Cables and air tubes enter a robot's elbow through a round metal bore on the elbow's axis. Outside it they bow freely as the elbow turns through 265°. This part sits in the bore, turns with the elbow, and keeps the lines from sliding or chafing there.

- Bore: 62 mm diameter, smooth, with 8.5 mm of length in the plate that holds the part.
- Lines, from the bore's centre (x along the forearm, y up):
  - a round bundle of seven lines, 14 mm across, at (−3, 21)
  - a motor lead, 5 mm, at (8, 14)
  - an encoder lead, 4 mm, at (−12, 13)
- It must go in by hand with the harness, and come out for service without screws.
- Load: only the light pull of the bending lines.
- The cables' cores lie greased in braided sleeves.
- 500 a year.

Gripping both the bore and the lines without screws calls for something elastic, so this is a disc of nitrile rubber, which stands the grease. A rigid clamp would need fasteners and rounded edges.

The disc is 63.2 mm across, 1.2 mm over the bore, so it holds by its own squeeze yet presses in by hand. Each hole is 0.5 mm smaller than its line: 13.5, 4.5 and 3.5 mm. That resists sliding without crushing the air tubes in the bundle.

The holes follow the given places. The thinnest webs are about 3.5 mm, between the bundle's hole and the encoder lead's, and between it and the rim.

At 6 mm thick, the disc lies wholly within the plate's 8.5 mm of bore. All walls are straight, so a water jet cuts the outline and holes from sheet, and 500 a year need neither mould nor die. A steel-rule die would squeeze rubber this thick as it cuts: the walls would come out hollow, and the two small holes, which are narrower than the sheet is thick, off size. A knife slit from the rim to each hole, not drawn, lets the lines in from the side.

The model, in build123d:

```python
"""J3 bush."""

from build123d import *

BUSH_T, BUSH_GRIP, LINE_GRIP = 6, 1.2, 0.5  # a harness bush is so much larger than its bore, and its holes so much smaller than their lines
WRIST_LAY = {"tool": (4, 0, 0), "air 1": (4, -4.1, 0), "air 2": (4, 4.1, 0), "J5 motor": (5, -2.2, 4), "J5 encoder": (4, 2.2, 3.5), "J6 motor": (5, 2.2, -4), "J6 encoder": (4, -2.2, -3.5),
             "J4 motor": (5, 0.8, 8), "J4 encoder": (4, -0.8, -7.4)}
WRIST_D = 14
JOURNAL_3 = (78, 62, 71, 25)
BUSH_3 = {"wrist": (-3, 21), "J4 motor": (8, 14), "J4 encoder": (-12, 13)}


def top(z, x=0, y=0):
    return Plane((x, y, z), x_dir=(1, 0, 0), z_dir=(0, 0, 1))


def disc(d, x=0, y=0):
    return Face(Wire.make_circle(d / 2, top(0, x, y)))


bore = JOURNAL_3[1]
openings = [disc((WRIST_LAY[line][0] if line in WRIST_LAY else WRIST_D) - LINE_GRIP, *p) for line, p in BUSH_3.items()]

with BuildPart() as bush:
    with BuildSketch():
        Circle((bore + BUSH_GRIP) / 2)
        add(openings, mode=Mode.SUBTRACT)
    extrude(amount=BUSH_T)

result = bush.part
```
